Three of these level an instrument stand by hand; make 600 a year. Each stands in a pad fixed to a deck. Heights are from the floor of the pad's cup.

The cup is 7.5 mm in diameter. A 2 mm pin crosses it, centred 4.9 mm up and 3.3 mm off the axis. It must keep the screw from lifting out, yet leave 2 mm of lift.

The stand's base is 12.7 mm thick, with an M8 x 1 thread and its underside at 25 mm. It has to move 2 mm up and 5.5 mm down. A 12 mm thick lock nut runs on the same thread below it. The screw goes in from above, through the base.

Over the front screw hangs a large weight. More than 16 mm from the screw's axis, towards the weight, nothing may rise above 58 mm. Allow 100 N on each screw, in a dry laboratory.

The fine thread and a large grip give the control: one turn moves a corner by 1 mm, and a 36 mm knurled knob makes small parts of a turn easy.

I turn it from 303 stainless. The tip is 6.5 mm in diameter, so it passes through the M8 x 1 thread of the base. A 3.5 mm waist from 1.8 to 6.2 mm takes the cross pin. The pin's inner edge is 2.3 mm from the axis, inside the tip's 3.25 mm radius, so the screw is captive but can lift 2.1 mm. At 100 N the waist sees about 10 MPa.

The thread runs from 8 to 40 mm, which holds the base and nut over their travel. The knob's rim lies between 50 and 57 mm, under the weight's limit. Only its dome goes higher, to 62 mm, and that starts 15 mm from the axis, just outside the weight's edge.

CAD program (CadQuery, mm):

```python
"""Levelling screw."""

import math
import cadquery as cq

BREAK = 0.5  # edge chamfer
LEVEL_STUD = (8, 1, 40, 8)  # d, pitch, start, end
LEVEL_KNOB_D = 36
LEVEL_RIM = (50, 57)
LEVEL_TIP, LEVEL_WAIST, LEVEL_WAIST_D = 6.5, (1.8, 6.2), 3.5

d, pitch, start, end = LEVEL_STUD
root = d - 1.5 * pitch
under, over = LEVEL_RIM

# domed top of the knob
dome_r, dome_edge, dome_top = 25, 15, over + 5
half = math.asin(dome_edge / dome_r) / 2
dome_mid = (dome_r * math.sin(half), dome_top - dome_r * (1 - math.cos(half)))

result = (
    cq.Workplane("XZ")
    .polyline([
        (0, 0),
        # tip and waist
        (3 / 2, 0),
        (LEVEL_TIP / 2, BREAK),
        (LEVEL_TIP / 2, LEVEL_WAIST[0]),
        (LEVEL_WAIST_D / 2, LEVEL_WAIST[0]),
        (LEVEL_WAIST_D / 2, LEVEL_WAIST[1]),
        (LEVEL_TIP / 2, LEVEL_WAIST[1]),
        # male thread with a chamfered tip and a relief of two pitches at its shoulder
        (root / 2, end),
        (d / 2, end + 0.75 * pitch),
        (d / 2, start - 2 * pitch),
        (root / 2, start - 2 * pitch),
        (root / 2, start),
        # neck and knob
        (15 / 2, start),
        (15 / 2, under),
        (LEVEL_KNOB_D / 2 - BREAK, under),
        (LEVEL_KNOB_D / 2, under + BREAK),
        (LEVEL_KNOB_D / 2, over - BREAK),
        (LEVEL_KNOB_D / 2 - BREAK, over),
        (dome_edge, over),
    ])
    .threePointArc(dome_mid, (0, dome_top))
    .close()
    .revolve(360, (0, 0, 0), (0, 1, 0))
)
```
